A potentiometer under a servo's output gear has to follow that gear exactly. This part joins the two. Heights are from the shoulder of the potentiometer's shaft.

- Shaft tip: acetal, 2.0 mm across, 2.5 mm long, with a flat 0.5 mm from the axis and a chamfer of 0.3 mm round its end.
- Gear: a steel D socket, 4.8 mm across, with a flat 1.7 mm from the axis, open from −0.3 to 2.8 mm. At mid travel its flat lies opposite the shaft's.
- No turning play at either side; the load is only the sensor's own friction.
- The gear is lowered over the part during assembly and can move by 0.15 mm along its axis. None of that may push on the sensor.
- It must go together in one position only.
- 50,000 a year.

Two fits are needed: tight on the shaft, and sliding yet free of play in the gear. A moulded nylon piece can do both, since PA6 crushes and springs.

The outside is a D of 4.74 mm, 2.5 mm high, so it slides and stays below the socket's end. With 0.03 mm of play the flat could rock by about 1°. A slot cuts a spring finger 1.8 mm long on the side away from the flat. Its nib stands 0.04 mm beyond the socket's wall and holds flat against flat. The nib is narrower towards the top, where the gear comes down over it.

The hole is also a D, with five small ribs that are crushed by 0.05 mm on the shaft. They take up the tolerance without a heavy press. The flats of hole and outside face opposite ways, as those of shaft and socket do, so the part can't go on turned about the shaft.

With a straight hole it could still go on upside down, because both flats then lie as before, and the gear would come down on the thick end of the nib. The hole therefore narrows at 45° over its top 0.3 mm, to a D of 1.5 mm with its flat 0.25 mm from the axis. That clears the chamfer of the shaft tip by 0.05 mm, while upside down the 2.0 mm shaft can't enter.

The model, in FreeCAD:

```python
"""Sensor key. It is pressed on the potentiometer's shaft and slides in the output gear, one way round in each.
A spring finger holds its flat against the socket's, so it has no play and passes on no thrust."""

import math

import FreeCAD as App
import Part
from FreeCAD import Vector

LEAD_IN, SHORT_LEAD_IN = 0.3, 0.15  # the short one where a wall or seat has no room for more
SOCKET_D = 4.8
SOCKET_FLAT = 1.7
KEY_LENGTH, KEY_PLAY = 2.5, 0.03
FINGER_LENGTH, FINGER_SLOT, FINGER_PRESS, NIB_R = 1.8, (1.1, 1.7), 0.04, 0.5
CRUSH, CRUSH_R = 0.05, 0.4  # ribs in the key's hole: how far they are crushed, and their radius
POT_TIP_D = 2
POT_TIP_FLAT = 0.5


def d_section(diameter, flat, z=0):
    """A round with one flat, which lies at x = flat."""
    r = diameter / 2
    y = math.sqrt(r**2 - flat**2)
    start, end = Vector(flat, -y, z), Vector(flat, y, z)
    arc = Part.Arc(start, Vector(-math.copysign(r, flat), 0, z), end)
    return Part.Face(Part.Wire([arc.toShape(), Part.makeLine(end, start)]))


def chamfer_top(solid, size):
    """Chamfer all edges of the top face."""
    top = solid.BoundBox.ZMax
    return solid.makeChamfer(size, [e for e in solid.Edges if e.CenterOfMass.z > top - 0.01])


stand_off = CRUSH_R - CRUSH
# it narrows along the chamfer of the shaft tip, so the key can't go on upside down
hole = d_section(POT_TIP_D + 2 * CRUSH, POT_TIP_FLAT + CRUSH).extrude(Vector(0, 0, KEY_LENGTH))
hole = chamfer_top(hole, LEAD_IN)
rib_centres = [Vector(POT_TIP_FLAT + stand_off, y, 0) for y in (POT_TIP_D / 4, -POT_TIP_D / 4)]
for angle in (100, 180, 260):
    a = math.radians(angle)
    rib_centres.append(Vector(math.cos(a), math.sin(a), 0) * (POT_TIP_D / 2 + stand_off))
for centre in rib_centres:
    hole = hole.cut(Part.makeCylinder(CRUSH_R, KEY_LENGTH, centre))

key = d_section(SOCKET_D - 2 * KEY_PLAY, -SOCKET_FLAT).extrude(Vector(0, 0, KEY_LENGTH))
key = chamfer_top(key, LEAD_IN)
nib = Part.makeCone(NIB_R, NIB_R - 2 * (FINGER_PRESS + KEY_PLAY), FINGER_LENGTH,
                    Vector(SOCKET_D / 2 + FINGER_PRESS - NIB_R, 0, 0))
key = key.fuse(nib).removeSplitter()
slot = Part.makeBox(FINGER_SLOT[1] - FINGER_SLOT[0], SOCKET_D, FINGER_LENGTH,
                    Vector(FINGER_SLOT[0], -SOCKET_D / 2, 0))
key = key.cut(slot).cut(hole)

# the lead-in starts below the key and tapers from z = 0 up
mouth = d_section(POT_TIP_D + 2 * SHORT_LEAD_IN, POT_TIP_FLAT + SHORT_LEAD_IN, -LEAD_IN)
mouth = chamfer_top(mouth.extrude(Vector(0, 0, 2 * LEAD_IN)), LEAD_IN)
key = key.cut(mouth).removeSplitter()

result = key
Part.show(result)
```
